Design the bearing cap for either end of a crawler's lift shaft. It carries the bearing, keeps sewage out and holds 0.5 bar of gas in. Measured outward from the shaft's middle, the housing has a 31 mm bore that ends at its outer wall, 35 mm out. The 17 x 26 x 5 ball bearing is already pressed on the shaft, from 25 to 30 mm. Beyond it the shaft is 16 mm in diameter and carries an O-ring of 1.5 mm cord at 32.4 mm. A 16 x 24 x 4 lip seal goes outside that. An arm swings past at 41 mm. The bearing pushes sideways with up to 1.2 kN. The cap is slid on by hand over bearing and O-ring, and 300 are made a year.

Spigot, bearing seat and O-ring land must share one axis, so all three are turned in one chucking from 6061-T6, which is then anodised.

The 26 mm seat slides over the bearing. It lies inside the housing's bore, so the 1.2 kN goes straight through a 2.5 mm wall into the housing, at 1200 / (26 x 5) = 9 MPa.

Next comes the land, 16.1 mm, where the shaft's O-ring turns. A cone of about 30 degrees leads into it, so that the ring isn't cut when the cap goes on blind. The lip seal sits outermost, flush with the face, and keeps grit from the O-ring.

The spigot's own O-ring groove is placed beyond the bearing seat, where the wall is thick. A 43 mm flange, 3 mm thick, takes three M3 button screws; their low heads stay 1.3 mm clear of the arm.

The part in build123d (millimetres):

```python
"""Shaft cap. Slides by hand over a 6803 bearing of the lift shaft (H7) and, with a cone of 30 degrees, over its O-ring."""

import math
from build123d import *

Z = Vector(0, 0, 1)
CLEAR = {1.6: 1.8, 2: 2.2, 2.5: 2.9, 3: 3.4, 4: 4.5, 5: 5.5, 6: 6.6}
BEARING = {6002: (15, 32, 9), 6001: (12, 28, 8), 6802: (15, 24, 5), 6803: (17, 26, 5), 6903: (17, 30, 7), 694: (4, 11, 4), 7901: (12, 24, 6), 708: (8, 22, 7)}
GROOVE = {1.5: (2, 1.15), 2: (2.6, 1.5)}  # O-ring cord: groove width and depth
SPIGOT = 0.05
BOX_Y = 35
CAP_D = 43
CAP_BORE = 31
CAP_PCD = 36.6
CAP_T = 3
LIFT_BEARING = 25
CAP_RING = 32.5
ARM_SEAT = 16
SHAFT_SEAL = (24, 4)


def polar(r, angle):
    return r * math.cos(math.radians(angle)), r * math.sin(math.radians(angle))


def bolt_circle(d, count, start=0):
    return [polar(d / 2, start + k * 360 / count) for k in range(count)]


def bore(mouths, way, *steps):
    """Stepped holes: each step is (diameter, depth from the mouth)."""
    with Locations(*[Plane(mouth, z_dir=way) for mouth in mouths]):
        for d, depth in steps:
            Cylinder(d / 2, depth, align=(Align.CENTER, Align.CENTER, Align.MIN), mode=Mode.SUBTRACT)


def turn(*corners):
    """Revolves a section about z. A corner is (diameter, z) or (diameter, z, chamfer)."""
    spots, outline = [Vector(c[0] / 2, c[1]) for c in corners], []
    for k, (corner, spot) in enumerate(zip(corners, spots)):
        neighbours = (spots[k - 1], spots[(k + 1) % len(spots)])
        outline += [spot + (n - spot).normalized() * corner[2] for n in neighbours] if len(corner) > 2 else [spot]
    with BuildSketch(Plane.XZ) as section:
        Polygon(*outline, align=None)
    revolve(section.sketch, Axis.Z)


def ring_groove(d, middle, depth=GROOVE[1.5][1]):
    """Corners of the groove for a 1.5 cord in a spigot of diameter d, in the order of rising z."""
    width, root = GROOVE[1.5][0], round(d) - 2 * depth
    return (d, middle - width / 2), (root, middle - width / 2), (root, middle + width / 2), (d, middle + width / 2)


CAP_SCREWS = bolt_circle(CAP_PCD, 3, 90)

spigot, seat, land, shoulder, end = CAP_BORE - SPIGOT, BEARING[6803][1], ARM_SEAT + 0.1, LIFT_BEARING + BEARING[6803][2], BOX_Y + CAP_T
seal, width = SHAFT_SEAL
with BuildPart() as cap:
    turn((seat, LIFT_BEARING, 0.4), (spigot, LIFT_BEARING, 0.8), *ring_groove(spigot, CAP_RING), (spigot, BOX_Y), (CAP_D, BOX_Y), (CAP_D, end, 0.4),
         (seal, end, 0.4), (seal, end - width), (land, end - width), (land, shoulder + 1.2), (land + 1, shoulder + 0.3), (22, shoulder + 0.3), (22, shoulder), (seat, shoulder))
    bore([(x, y, end) for x, y in CAP_SCREWS], -Z, (CLEAR[3], CAP_T))

result = cap.part
```
